Each door of a tool cart hangs on a piano hinge, and this rail carries the hinge between the cart's two ends. Measure from the hinge pin, at mid-length. The hinge leaf stands up from the pin, 20 mm high and 560 mm long, with its back 3 mm inward; six 4 mm rivets sit at 100 mm pitch, 11.5 mm up. The knuckles are 6 mm across.

The end pieces offer flat faces 600 mm apart, with rivet holes 17 and 37 mm inward, 11.5 mm up. The shut door passes 51.5 mm above the pin and 22 mm outside it, and fingers may be in between. Under each end of the door, with its outer face 287.5 mm from mid-length, a 2 mm rib hangs down to 29.5 mm above the pin; it runs from 19 mm outside the pin to 143 mm inward. Tools lifted out come within 17.5 mm inward of the pin. When someone leans on the open door, the hinge pushes inward with about 420 N, mostly near the ends, where the door's stays pull. Make 2,000 a year.

The rail needs an upright face for the leaf, stiffness against an inward push, and two ends to rivet. An angle with folded end tabs gives all three from one laser-cut blank of 2 mm S235, with no welding.

The upright leg is 24.5 mm high and starts 2 mm above the pin, clear of the knuckles. Its top stops 25 mm below the shut door, so a finger isn't crushed there, except near the ends, where the door's ribs pass 3 mm above the rail. That is 22 mm too little, and a finger is crushed there. Cut down to clear them, the rail would keep only 2.5 mm of its height there, so the ribs' designer is asked to cut the ribs' outer ends back from 19 mm outside the pin to 47 mm inward of it; their lower corners then swing past the flange's edge at √(47² + 29.5²) − √(15² + 26.5²) = 25 mm. The upper flange turns inward 12 mm and stiffens the leg. It ends 2.5 mm before the path of the tools. Hands that lift tools meet this edge, and a sharp one with square corners could cut them. So the blank's edges get a 0.3 mm break on both sides, brushed on in the flat, and the flange's two free corners get 3 mm radii.

The tabs are 42 mm deep and 20 mm high and take two rivets each. Most of the 420 N enters near them, and the door stiffens the middle through the hinge. How far the rail gives there is to be tested. The tabs are folded first, then the long flange, and the rail is powder coated before the zinc-plated hinge goes on.

The part in build123d (millimetres):

```python
"""Top rail. x runs along it from mid-length, z up from the hinge pin, and y inward from the back of the hinge leaf, 3 mm inward of the pin."""

from build123d import *

TOP_T = 2
RIM = 54  # depth of the edges of the cart's top
RELIEF = 0.5  # a corner notch runs this far past the bend
DOOR_L = 597
DOOR_GAP = 1.5
BUMPER_H = 2.5
LEDGE_X = DOOR_L / 2 + DOOR_GAP
TOP_NOTCH = 2 * TOP_T + RELIEF
LEAF_T = 1.5
PIN_D = 3
LEAF_HOLES, LEAF_HOLE_IN = (100, 0, 6, 1), 11.5  # row of rivets in a leaf, and its distance from the pin
SETBACK = 2  # door and rail end this far from the pin, clear of the knuckles and of each other
FINGER_GAP = 25  # between the rail and the shut door's outer wall and top
RAIL_FLANGE, RAIL_TAB, TAB_RIVETS = 12, 42, (14, 34)
KNUCKLE_D = PIN_D + 2 * LEAF_T
HINGE_DROP = RIM - TOP_T - KNUCKLE_D / 2
RAIL_TOP = HINGE_DROP + BUMPER_H - FINGER_GAP  # above the pin
RIVET_HOLE = 4.3
CORNER_R = 3
EDGE_BREAK = 0.3  # on both sides of the blank's edges, brushed on in the flat; drawn on the flange, which hands meet


def channel(width, height, t):
    """Middle line of a channel that lies on its back."""
    side = (width - t) / 2
    return [(-side, height), (-side, t / 2), (side, t / 2), (side, height)]


RAIL_LINE = [(TOP_T / 2, SETBACK), (TOP_T / 2, RAIL_TOP - TOP_T / 2), (RAIL_FLANGE, RAIL_TOP - TOP_T / 2)]
RAIL_PLAN = channel(2 * LEDGE_X, RAIL_TAB, TOP_T)


def folded(line, t, length, plane=Plane.YZ):
    """Sheet folded along a middle line, extruded to both sides of the plane."""
    with BuildPart() as section:
        with BuildSketch(plane):
            with BuildLine():
                FilletPolyline(line, radius=1.5 * t)
            trace(line_width=t)
        extrude(amount=length / 2, both=True)
    return section.part


def through_edges(shape, t):
    """Edges that run through the sheet."""
    return shape.edges().filter_by(lambda edge: abs(edge.length - t) < 0.01)


def cut_edges(part, t):
    """Edges along every cut, on both sides of the sheet."""
    return part.faces().filter_by(lambda face: through_edges(face, t)).edges() - through_edges(part, t)


# An angle behind the shut door's outer wall: it carries the hinge, and its end tabs tie the cart's two end pieces
tab_h = RAIL_TOP - TOP_NOTCH - SETBACK
with BuildPart() as rail:
    add(folded(RAIL_LINE, TOP_T, 2 * (LEDGE_X - TOP_NOTCH)))
    fillet(through_edges(rail, TOP_T).group_by(Axis.Y)[-1], CORNER_R)  # the flange's free corners
    chamfer(cut_edges(rail, TOP_T), EDGE_BREAK)  # before the tabs are added, so that it stays on the flange only
    add(folded(RAIL_PLAN, TOP_T, tab_h, Plane.XY.offset(SETBACK + tab_h / 2)))
    with Locations(Plane.XZ), Locations((0, LEAF_HOLE_IN)), GridLocations(*LEAF_HOLES):
        Hole(RIVET_HOLE / 2)
    with Locations(Plane.YZ), Locations(*[(y, LEAF_HOLE_IN) for y in TAB_RIVETS]):
        Hole(RIVET_HOLE / 2)

result = rail.part
```
